At the rear of a telescope's focusing unit, one piece must hold the focus ring in place, cover the sliding eyepiece tube and carry the felt that brakes it and keeps dust out. Zero is the fixed guide tube's rear shoulder, with distances towards the eye.

The guide tube offers an M35 × 0.75 external thread, 9 mm long. Just in front of zero turns the focus ring, which has a groove in its end face open out to 41 mm diameter; cover it. The sliding tube is 31.75 mm across and polished, so brass must not rub on it here. The felt is adhesive tape, 5 mm wide and 1.5 mm thick, and should be squeezed by a tenth. With the tube pushed home, the eyepiece's 39 mm flange stands at 62 mm, and the tube should be hidden almost up to it. 500 a year, and always in view.

The length follows from the flange: at 59 mm the nut hides the eyepiece tube and leaves a 3 mm gap. It is turned from thick C360 tube.

The front end is a 44 mm collar, so its face covers the 41 mm groove. The M35 thread is cut 10 mm deep, 1 mm more than the guide tube's, and lets the nut seat on the shoulder.

The felt lies near the rear end, where dust would enter. Its recess is 34.45 mm across, which leaves 1.35 mm for the 1.5 mm tape, the 10% squeeze asked. Lips of 33.2 mm on both sides keep the strip from being dragged out as the tube moves. They clear the tube by 0.7 mm, and the rest of the bore is wider still, so only felt touches the polish.

Outside, the body is 38.1 mm with 1.8 mm of wall over the recess. A bead on the collar and one at the rear are decoration.

The model, in FreeCAD:

```python
"""Ring nut."""

import FreeCAD as App
import Part
from FreeCAD import Vector

FINE = 0.75
SPIGOT_L = 9
NUT_M = 35
FELT_GAP = 1.35
GUIDE_D = 38.1
RING_NECK_D = 44
NUT_L, NUT_COLLAR, NUT_BEAD_Z, BEAD_D, BEAD_W = 59, 15, 7, 46, 3
DRAW_D = 31.75
FELT_SEAT = 12
DRAW_FELT_W, FELT_LIP, FELT_LIP_D = 5, 2, 33.2  # the drawtube's felt lies in a recess


def disc(d, z, h):
    return Part.makeCylinder(d / 2, h, Vector(0, 0, z))


def chamfered_disc(d, z, h, c=1):
    rim = Part.makeCone(d / 2, d / 2 - c, c, Vector(0, 0, z + h - c))
    return disc(d, z, h - c).fuse(rim)


bead = disc(BEAD_D, NUT_BEAD_Z, BEAD_W)
felt = disc(DRAW_D + 2 * FELT_GAP, NUT_L - FELT_LIP - DRAW_FELT_W, DRAW_FELT_W)

nut = chamfered_disc(RING_NECK_D, 0, NUT_COLLAR).multiFuse([
    disc(GUIDE_D, NUT_COLLAR, NUT_L - BEAD_W - NUT_COLLAR),
    chamfered_disc(GUIDE_D + BEAD_W, NUT_L - BEAD_W, BEAD_W),
    bead,
])

# the thread at its major diameter, and the bore behind it
nut = nut.cut(disc(NUT_M, 0, SPIGOT_L + 1))
nut = nut.cut(disc(NUT_M - FINE, 0, NUT_L - FELT_SEAT))
nut = nut.cut(disc(FELT_LIP_D, 0, NUT_L))
nut = nut.cut(felt)

result = nut.removeSplitter()
Part.show(result)
```
